Beside a welding robot's elbow, this bracket steadies the rear of the wire feeder's shelf and holds its cables and hoses. Coordinates are x forward from the elbow and y up from the forearm's axis. It fixes to two M8 points at (−150, −106) and (−126, −110). The shelf's lip meets it with three M5 screws at x = −262, −185 and −110, all at y = 99, and brings 86 N down; the shelf's underside is at y = 124 and its rear end at x = −280. A cable rail has M5 screws at (−160, −76) and (−140, −80), a hose clamp an M8 at (−359, 170), and the welding wire's coupling an M8 at (−383, 237). Posts on the plate's inner face hold the hoses 205 mm and the wire 92 mm from it, toward the arm. A 52 mm round strut in the same plane pivots on (0, −120) and swings up to 16° below the forearm's rearward line. The yearly quantity is 1,200.

All the fixing points can lie in one plane, so a flat plate does the job without bends or welds. It is laser cut from 5 mm S355, tapped, deburred and painted.

The outline follows the load. A foot surrounds the two M8 holes, a neck about 45 mm wide rises from it, and the plate then spreads to a long edge under the shelf. That edge stops at y = 117, 7 mm below the shelf. A tail reaches back and up to the hose clamp and the wire coupling, so both hang on the same plate as the shelf.

The 86 N is small for the neck. Sideways pull from the hoses is the harder case for a flat plate, and their weight and pull also twist it, with a lever of 205 mm. Its stiffness is to be tested with the hoses on their post.

The foot's lower edge slopes down to the rear, just above the strut's highest position. M8 points have 9 mm clearance holes. The M5 holes are tapped in the plate, so shelf and rail go on from outside without nuts.

The part in build123d (millimetres):

```python
"""Feeder stay."""

from functools import cache
from build123d import *

CLEAR = {3: 3.4, 4: 4.5, 5: 5.5, 6: 6.6, 8: 9, 10: 11, 12: 13.5, 16: 18}
CENTRE = ((0, 0),)
STAY_SCREWS = [(-150, -106), (-126, -110)]
SHEET = 5
STAY_OUTLINE = [(-92, 117), (-280, 117), (-284, 136), (-378, 252), (-396, 244), (-388, 200), (-352, 135), (-180, 12), (-174, -45), (-168, -130), (-113, -120), (-113, -100), (-129, -45), (-92, 88)]  # its foot clears the round strut
SHELF_SCREWS, RAIL_SCREWS = [(-262, 99), (-185, 99), (-110, 99)], [(-160, -76), (-140, -80)]
TAIL_CLAMP = (-359, 170)
WIRE_COUPLING = (-383, 237)


def polygon(points, plane=Plane.XY, corner=0):
    with BuildSketch(plane) as outline:
        with BuildLine():
            Polyline(*points, close=True)
        make_face()
        if corner:
            fillet(outline.vertices(), corner)
    return outline.sketch


def prism(points, z0, z1, plane=Plane.XY, corner=0, mode=Mode.ADD):
    extrude(polygon(points, plane.offset(z0), corner), amount=z1 - z0, dir=plane.z_dir, mode=mode)


def disc(d, z0, z1, at=CENTRE, plane=Plane.XY, mode=Mode.ADD):
    with Locations(*[plane.location * Pos(x, y, (z0 + z1) / 2) for x, y in at]):
        Cylinder(d / 2, abs(z1 - z0), mode=mode)


def bore(d, z0, z1, at=CENTRE, plane=Plane.XY):
    disc(d, z0, z1, at, plane, Mode.SUBTRACT)


@cache
def make_feeder_stay():
    with BuildPart() as stay:
        prism(STAY_OUTLINE, 0, SHEET, corner=4)
        bore(CLEAR[8], 0, SHEET, [*STAY_SCREWS, WIRE_COUPLING, TAIL_CLAMP])
        bore(5, 0, SHEET, SHELF_SCREWS + RAIL_SCREWS)
    return stay.part


result = make_feeder_stay()
```
